- Job: one sheet from the end zone of a motor stator's tooth segment. It carries flux, and its back is part of the mounting face. 18 segments, 20° each, make the ring.
- Datum: motor axis, tooth along X.
- Rotor: 67 mm across, 20 poles, 2,000 rpm (333 Hz). Air gap 0.5 mm; running must be smooth.
- Housing: bore 94 H8. The ring's outside is ground to 94 h7 after welding and potting.
- Coil: wound before the ring is closed, 5.9 mm wide inside, from x = 35.7 to 43.1. A 0.18 mm liner lies on each flank.
- End insulator: two pegs, 1.3 mm over their corners, at x = 36.7 and 42.
- Next segments: located by this one, then joined to it from outside. Nothing may stand above the housing face.
- Sheets above and below: must hold together before winding.
- A resin mould seals on the end face outside 91.5 mm diameter.
- 810,000 a year.

At 333 Hz the core must be thin sheet, and this number calls for a progressive die: M400-50A, 0.5 mm thick.

The coil's 5.9 mm less two liners leaves a tooth 5.5 mm wide. The flat back of the slot, at x = 43.3, leaves 3 mm of yoke at the joints after grinding, more than half the tooth's width. Since no wire has to pass the slot opening, it closes to 0.9 mm for smooth running.

A 1.2 mm tongue on one joint face enters a 1.24 mm groove on the next. Beside each joint a notch 0.7 mm wide frees a lip for a laser weld. The lip lies 0.15 mm under the 94 mm face, so grinding misses the bead. The die stamps the back at 94.8 mm diameter, 0.4 mm above that face: stamped at 94 mm, it would leave nothing to grind off. The notches end at radius 46.3, which leaves the mould 0.55 mm to seal on. They narrow the yoke to 2.4 mm, 12% under half the tooth's width, but only over their own 0.7 mm.

Two half-sheared interlocks, 1 mm across, hold the stack. The 1.2 mm holes crush the pegs' corners.

CAD program (CadQuery, mm):

```python
"""End lamination."""

from math import cos, radians, sin, sqrt, tan
import cadquery as cq

TEETH = 18
TOOTH_ANGLE = 360 / TEETH
HALF = TOOTH_ANGLE / 2
BLANK_D = 94.8  # as stamped; the ring is ground after welding and potting
OUTER_D = 94  # as ground, for a mounting face 94 h7 in a housing bore 94 H8
BORE_D = 68  # for a 20-pole rotor of 67, with magnets 2.5 thick
SHEET = 0.5
SLOT_OPENING = 0.9
TOOTH_W = 5.5
YOKE_X = 43.3  # flat back of the slot, for a yoke of 3 at the joints, once ground
TIP_X = 35.3  # where the tooth widens into its tip
TIP_SLOPE = 14
ROOT_R = 0.3
TONGUE_AT, TONGUE_D, TONGUE_PLAY = 45.1, 1.2, 0.04
WELD_LIP, NOTCH_W, NOTCH_DEEP = 0.5, 0.7, 0.7  # a relief notch beside each weld lip
LIP_SINK, LIP_R = 0.15, 0.25  # the two lips of a joint fuse into one round bead, below the ground face
LOCK_D, LOCK_H, LOCK_PRESS = 1.0, 0.25, 0.02  # half-sheared interlocks
LOCKS = [(39.3, 0), (44.5, 0)]  # the outer one stays inside the resin mould's seal
PEG_HOLE_D = 1.2
PEGS = [(36.7, 0), (42, 0)]


def turned(point, angle):
    """A point in the plane, turned about the motor's axis."""
    x, y, a = point[0], point[1], radians(angle)
    return (x * cos(a) - y * sin(a), x * sin(a) + y * cos(a))


def by_joint(radius, distance, side=1):
    """The point at that radius which lies so far inside a segment's joint face."""
    return turned((sqrt(radius**2 - distance**2), -side * distance), side * HALF)


def tip_corner(side=1):
    """Where the sloping back of the tooth tip meets the slot opening."""
    slope, h = tan(radians(TIP_SLOPE)), radians(HALF)
    run = (TIP_X * sin(h) - TOOTH_W / 2 * cos(h) - SLOT_OPENING / 2) / (slope * sin(h) + cos(h))
    return (TIP_X - slope * run, side * (TOOTH_W / 2 + run))


def flank(side=1):
    """One side of the T, from the bore to the outside."""
    return [
        by_joint(BORE_D / 2, SLOT_OPENING / 2, side),
        tip_corner(side),
        (TIP_X, side * TOOTH_W / 2),
        (YOKE_X, side * TOOTH_W / 2),
        (YOKE_X, side * YOKE_X * tan(radians(HALF))),
        by_joint(BLANK_D / 2, 0, side),
    ]


# The T of one lamination: yoke, tooth and tip
sheet = (
    cq.Workplane("XY")
    .polyline(flank(1))
    .threePointArc((BLANK_D / 2, 0), by_joint(BLANK_D / 2, 0, -1))
    .polyline(flank(-1)[::-1])
    .threePointArc((BORE_D / 2, 0), by_joint(BORE_D / 2, SLOT_OPENING / 2, 1))
    .close()
    .extrude(SHEET)
    .edges("|Z")
    .filter(lambda e: abs(abs(e.Center().y) - TOOTH_W / 2) < 1e-6)
    .fillet(ROOT_R)
)

tongue = cq.Workplane("XY").center(*by_joint(TONGUE_AT, 0, 1)).circle(TONGUE_D / 2).extrude(SHEET)
groove = (
    cq.Workplane("XY")
    .center(*by_joint(TONGUE_AT, 0, -1))
    .circle((TONGUE_D + TONGUE_PLAY) / 2)
    .extrude(SHEET)
)
sheet = sheet.union(tongue).cut(groove)

for side in (1, -1):
    notch = (
        cq.Workplane("XY")
        .box(2 * NOTCH_DEEP, NOTCH_W, SHEET, centered=(True, True, False))
        .edges("|Z")
        .fillet(SHEET / 2)
        .translate((OUTER_D / 2, -side * (WELD_LIP + NOTCH_W / 2), 0))
        .rotate((0, 0, 0), (0, 0, 1), side * HALF)
    )
    sink = (
        cq.Workplane("XY")
        .box(NOTCH_DEEP, 2 * WELD_LIP + NOTCH_W, SHEET, centered=(False, True, False))
        .translate((OUTER_D / 2 - LIP_SINK, 0, 0))
        .rotate((0, 0, 0), (0, 0, 1), side * HALF)
    )
    lip = turned((OUTER_D / 2 - LIP_SINK, -side * WELD_LIP), side * HALF)
    sheet = (
        sheet.cut(notch)
        .cut(sink)
        .edges("|Z")
        .edges(cq.selectors.NearestToPointSelector((*lip, SHEET / 2)))
        .fillet(LIP_R)
    )

lock_recesses = cq.Workplane("XY").pushPoints(LOCKS).circle(LOCK_D / 2).extrude(LOCK_H)
lock_bosses = (
    cq.Workplane("XY")
    .workplane(offset=SHEET)
    .pushPoints(LOCKS)
    .circle((LOCK_D + LOCK_PRESS) / 2)
    .extrude(LOCK_H)
)
peg_holes = cq.Workplane("XY").pushPoints(PEGS).circle(PEG_HOLE_D / 2).extrude(SHEET)

result = sheet.cut(lock_recesses).union(lock_bosses).cut(peg_holes)
```
